Inside the shin tube of a prosthetic leg, a coil spring pulls on a rod. Each end of the spring needs a seat that centres it, and one design should serve both ends.
- Spring: 20 mm outside, 15 mm inside, never shorter than 34 mm in use.
- Rod: 4 mm steel, through the middle. It slides about 7 mm through the upper seat at every step, without grease.
- Upper end: a round recess, 21.2 mm in diameter and 1 mm deep, in the knee's frame.
- Lower end: a washer, 9 mm outside, on a lock nut.
- The tube around it has a bore of 26 mm.
- Force: up to 270 N.
- Quantity: 1,200 a year.

The rod rubs in the upper seat at every step and there is no grease, so I turn the piece from acetal, which slides dry on steel.

A 21 mm flange drops into the 21.2 mm recess and clears the tube by 2.5 mm all round. It is 3 mm thick. The washer presses on its back with 270 N over about 45 mm², or 6 MPa, which acetal carries.

A 14.4 mm spigot stands 10 mm into the spring and leaves 0.3 mm round it. Two spigots take 20 mm of the spring's shortest 34 mm, so they never meet. Their tips taper by 1 mm over 2 mm, to find the spring when it is pushed up blind into the knee's frame, before the tube goes on. The 4.8 mm bore guides the rod yet lets it lean slightly as the lever above it swings.

The model, in FreeCAD:

```python
"""Spring seat."""

import FreeCAD as App
import Part
from FreeCAD import Vector

CUP_D = 21
CUP_T = 3
CUP_SPIGOT = 14.4
CUP_L = 13
CUP_BORE = 4.8


def polygon(points):
    return Part.Face(Part.makePolygon(points + points[:1]))


def turned(points):
    """The half section (radius, z) of a round piece."""
    return polygon([Vector(r, 0, z) for r, z in points])


def cup_profile():
    """From the spigot's tip to the flange's back; the spring stands on z = 0."""
    r, tip = CUP_SPIGOT / 2, CUP_L - CUP_T
    return [(r - 1, tip), (r, tip - 2), (r, 0), (CUP_D / 2, 0), (CUP_D / 2, -CUP_T)]


section = turned([(CUP_BORE / 2, CUP_L - CUP_T), *cup_profile(), (CUP_BORE / 2, -CUP_T)])
seat = section.revolve(Vector(0, 0, 0), Vector(0, 0, 1), 360)

result = seat
Part.show(result)
```
